A square column passes through the top of a sheet-steel cabinet that holds electronics. Close the gap round it against dripping coolant and cutting oil.

The datum is the column's axis and the top face of the cabinet's cover.
- Column: 158.75 mm square, corners of radius 16. Before the seal goes on, it is already welded to a base plate below and to the robot's console above, which is 230 mm wide and 316 mm long.
- Cover: 1.9 mm thick, with a notch 166.2 mm wide. The notch's front edge is 83.1 mm from the axis, its front corners have a radius of 19.7, and it is open to the rear.
- Rear wall: its inner face is 83.1 mm behind the axis, and its top edge lies 1.9 mm below the datum.

Column and cabinet move slightly against each other when the robot on the column works, so nothing hard may bridge the gap. Nothing should stand above the cover. 250 a year.

The gap is 3.7 mm all round, and it moves, so this is a job for soft foam. Closed-cell NBR stands up to cutting oil and does not soak it up. The ring is laser cut from sheet, which needs no tool at 250 a year.

Its outside follows the notch and the rear wall: 166.2 mm square, rounded at the front and square at the rear. Its inside is 156.15 mm, which is 1.3 mm a side smaller than the column. The 5 mm strip is thus squeezed by a quarter, enough to stay in touch when the column moves.

The thickness is 8 mm, downward from the cover's top face. A ring as thin as the cover would miss the rear wall altogether, because that wall ends 1.9 mm lower. This one bears on it over 6 mm.

A closed ring's 156.15 mm opening would not slip over the 230 mm console. One straight cut, as wide as the laser's kerf of 0.2 mm, therefore parts the 5 mm strip in the middle of the rear side. The ring is opened round the column, and its ends are glued together and its outside to the notch's edge. It can so be changed with the robot in place.

The model, in FreeCAD:

```python
"""Column seal. Fills the gap between column, top cover and rear shell. Drawn free: it is squeezed by a quarter"""

import FreeCAD as App
import Part
from FreeCAD import Vector

SHELL_T = 1.9
CAB_REAR = 85
SEAL_T = 8
SEAL_GRIP = 1.3
SEAL_CUT = 0.2  # the laser's kerf
COLUMN = 158.75
COLUMN_R = 16


def upright_edges(box):
    """The four edges along z, whose centres lie at half the seal's thickness."""
    return [e for e in box.Edges if abs(e.CenterOfMass.z + SEAL_T / 2) < 0.01]


NOTCH = CAB_REAR - SHELL_T

seal = Part.makeBox(2 * NOTCH, 2 * NOTCH, SEAL_T, Vector(-NOTCH, -NOTCH, -SEAL_T))
front_edges = [e for e in upright_edges(seal) if e.CenterOfMass.y < 0]
seal = seal.makeFillet(COLUMN_R + NOTCH - COLUMN / 2, front_edges)

opening = COLUMN - 2 * SEAL_GRIP
column = Part.makeBox(opening, opening, SEAL_T, Vector(-opening / 2, -opening / 2, -SEAL_T))
column = column.makeFillet(COLUMN_R - SEAL_GRIP, upright_edges(column))
seal = seal.cut(column)

slit = Part.makeBox(SEAL_CUT, NOTCH + 1, SEAL_T, Vector(-SEAL_CUT / 2, 0, -SEAL_T))
seal = seal.cut(slit)  # opens round the column; the ends are then glued together

result = seal
Part.show(result)
```
